A single-use lab tube for 10 mL samples needs a cap that screws on by gloved hand and seals without any added piece. Depths are measured down from the tube's rim, where the cap must stop.

- Neck: 15.8 mm across, with a rim 0.7 mm wide.
- Neck thread: right-hand, round, 17 mm major, 2 mm pitch, two starts, full from 4.4 to 10.4 mm, with 0.6 mm run-outs.
- Bore: 14.4 mm at the rim, narrowing over 1.5 mm to a smooth seat that measures 13.9 mm at 2.7 mm depth.
- Bead: 16.5 mm across, from 12.5 to 15 mm.
- Neighbouring caps stand at 19.5 mm pitch.
- Hold 0.1 bar; survive 0.5 N·m.
- Diameters on either piece vary by ±0.055 mm.
- Contact with samples, ethanol and bleach; autoclaved loose at 121 °C.

Output is 5 million a year.

With no added piece allowed, the seal has to be moulded into the cap. A ring lip 3 mm long hangs from the roof and plugs the bore. At 14.07 mm across it is 0.17 mm larger than the seat, so 0.06 mm of squeeze remains when both pieces are at their loose limits. A 0.1 mm taper at the nose leads it in. The lip is 0.5 mm thick at the root and thins on the inside, so it leaves the core cleanly.

Medical polypropylene is flexible enough for this and bears 121 °C. The cap is injection moulded on a core that unscrews, with the 17.2 mm bore for the thread running right up to the ceiling so that nothing traps the core. A 17 mm bore would have no play over the neck's 17 mm thread: with both pieces at their tight limits they would clash by 0.11 mm on the diameter, and the cap would drag before it seals. The 17.2 mm bore leaves at least 0.09 mm, with the crests of the cap's thread at 16.1 mm.

Below the thread the skirt opens to 17.4 mm, which clears thread and bead. Outside, 42 flutes 0.2 mm deep leave grip ribs within 19.4 mm, just under the pitch. The roof is 1.2 mm thick, with a shallow dimple for the gate's scar.

The model, in CadQuery:

```python
"""Cap, mouth down: z runs up from the skirt's open end, and the tube's rim meets the ceiling at z = 13.

LENGTH and THREAD_Z are heights above the tube's tip, with the cap shut.
"""

import cadquery as cq
from math import radians, tan

LENGTH = 103.6
DRAFT = 0.5  # on the cap's skirt and the tube's sealing seat
SLOPE = tan(radians(DRAFT))
CAP_D, CAP_H = 19.4, 14.2
CAP_EDGE_R = 0.5
BAND_H = 1.9
RIBS, RIB_H, FLUTE_R = 42, 0.2, 0.6
ROOF, ROOF_CORNER_R = 1.2, 0.4
CAP_MOUTH_D = 17.4  # clears the bead and the thread's crests
CAP_BORE_D = 17.2  # 0.1 a side over the neck's thread; the cap's own thread stands in from here to 16.1
DIMPLE_D, DIMPLE_FLOOR_D, DIMPLE_DEPTH = 3, 2, 0.2  # sinks the gate's scar
LIP_H, LIP_ROOT, LIP_WALL = 3, 0.5, 0.45  # plug seal; drafted inside, where it shrinks onto the core
LIP_FILLET = 0.15
LIP_PRESS = 0.17  # on the diameter; 0.06 to 0.28 with lip and seat both at their limits
NOSE_W, NOSE_H = 0.1, 0.3  # the lip's lead-in
LEAD_IN_W, LEAD_IN_H = 0.2, 0.7  # the skirt's
CAP_Z = LENGTH - CAP_H
NECK_D = 15.8
MOUTH_D = 13.9
THREAD_D = 17
THREAD_Z = 92
THREAD_DEPTH = (THREAD_D - NECK_D) / 2  # round form, standing on the neck's full wall

ceiling, dimple_z, thread_z = CAP_H - ROOF, CAP_H - DIMPLE_DEPTH, THREAD_Z - CAP_Z
edge, corner = (CAP_D / 2 - CAP_H * SLOPE, CAP_H), (CAP_BORE_D / 2, ceiling)
lip_r, lip_z = (MOUTH_D + LIP_PRESS) / 2, ceiling - LIP_H
outer_root, inner_root = (lip_r, ceiling), (lip_r - LIP_ROOT, ceiling)

# Roof and threaded skirt
section = cq.Sketch().polygon([
    (CAP_D / 2, 0), edge, (DIMPLE_D / 2, CAP_H), (DIMPLE_FLOOR_D / 2, dimple_z), (0, dimple_z),
    (0, ceiling),
    # Sealing lip
    inner_root, (lip_r - LIP_WALL, lip_z), (lip_r - NOSE_W, lip_z), (lip_r, lip_z + NOSE_H), outer_root,
    corner, (CAP_BORE_D / 2, thread_z), (CAP_MOUTH_D / 2, thread_z - THREAD_DEPTH),
    (CAP_MOUTH_D / 2, LEAD_IN_H), (CAP_MOUTH_D / 2 + LEAD_IN_W, 0), (CAP_D / 2, 0),
])
for point, radius in [(edge, CAP_EDGE_R), (corner, ROOF_CORNER_R),
                      (inner_root, ROOF_CORNER_R), (outer_root, LIP_FILLET)]:
    section = section.vertices(cq.selectors.NearestToPointSelector((*point, 0))).fillet(radius).reset()
cap = cq.Workplane("XZ").placeSketch(section).revolve(360, (0, 0, 0), (0, 1, 0))

# Flutes leave the grip ribs standing above the plain band
flute_circle = cq.Wire.makeCircle(
    FLUTE_R,
    cq.Vector(CAP_D / 2 - BAND_H * SLOPE - RIB_H + FLUTE_R, 0, BAND_H),
    cq.Vector(0, 0, 1),
)
flute = cq.Solid.extrudeLinear(
    cq.Face.makeFromWires(flute_circle), cq.Vector(-SLOPE, 0, 1) * CAP_H
)
flutes = cq.Workplane("XY").polarArray(0, 0, 360, RIBS).eachpoint(lambda loc: flute.moved(loc))

result = cap.cut(flutes)
```
